The front wall of an N20 gearbox, 12 mm wide and 10 high, carries the output shaft's bush, steadies two gear pins and is what the customer screws against. From the shaft's centre, with x to the right and y up, the bush is 4.03 mm across at (0, 0) and pressed in from behind; 0.6 mm m6 pins, their ends chamfered 0.1 mm, end flush with the front face at (2.95, −2.07) and (−2.95, 2.07); two 2.3 mm stems enter 0.3 mm from behind at (4.1, 3.1) and (−4.1, −3.1), each with a countersunk M1.6 screw, head 2.8 mm, from the front; and the customer's M1.6 screws come at (±4.5, 0). In the worst stall the bush pushes sideways with 50 N and one pin with 45 N, and the yearly need is 200,000.

Every hole here sets a gear centre or takes a thread, so I want a metal that stamps cleanly and then reams and taps well: brass strip, 0.8 mm thick. That gives the customer's screws 2.3 turns of M1.6.

The pin holes are 0.61 mm, 0.002 to 0.008 over their m6 pins, and the stem holes 2.31 mm, 0.01 over their stems, so the plate drops on and still holds the centres. Their rear edges are chamfered to lead four ends in at once. All are reamed in one jig with the 4 mm bush seat.

The stem holes are countersunk from the front to 2.9 mm, so the screw heads sit flush and leave the mounting face free. With both chamfers taken off, the loaded pin bears on 0.6 × 0.6 mm, about 125 MPa, which the brass holds.

The part in build123d (millimetres):

```python
"""Front plate."""

from math import cos, radians, sin
from build123d import *

LOCATE = 0.01
BREAK = 0.05
EDGE = 0.1
PLATE_W, PLATE_H, PLATE_T, PLATE_R = 12, 10, 0.8, 0.9
POST_X = 4.1
POST_Y = 3.1
POSTS = [(POST_X, POST_Y), (-POST_X, -POST_Y)]
STEM_D = 2.3
THREAD = 1.6
PLATE_HEAD_D = 2.8
SINK_OVER = 0.1
PLATE_SINK_D = PLATE_HEAD_D + SINK_OVER
MOUNT_PITCH = 9  # N20 front face: two M1.6
BUSH_D = 4
CENTRES = 3.6
PIN_ANGLE = -35
PIN_D = 0.6
PIN_A = (CENTRES * cos(radians(PIN_ANGLE)), CENTRES * sin(radians(PIN_ANGLE)))
PIN_B = (-PIN_A[0], -PIN_A[1])


def plate_outline():
    return RectangleRounded(PLATE_W, PLATE_H, PLATE_R)


def behind(*places):
    """Places on a plate's back, for holes that are sunk from there."""
    return [Pos(*place) * Rot(180, 0, 0) for place in places]


with BuildPart() as plate:
    with BuildSketch():
        plate_outline()
    extrude(amount=PLATE_T)
    Hole(BUSH_D / 2)
    with Locations(*behind(PIN_A, PIN_B)):
        CounterSinkHole((PIN_D + LOCATE) / 2, PIN_D / 2 + EDGE, counter_sink_angle=90)
    with PolarLocations(MOUNT_PITCH / 2, 2):
        Hole(THREAD / 2)
    with Locations((0, 0, PLATE_T)), Locations(*POSTS):
        CounterSinkHole((STEM_D + LOCATE) / 2, PLATE_SINK_D / 2, counter_sink_angle=90)
    with Locations(*behind(*POSTS)):
        CounterSinkHole((STEM_D + LOCATE) / 2, STEM_D / 2 + BREAK, counter_sink_angle=90)

result = plate.part
```
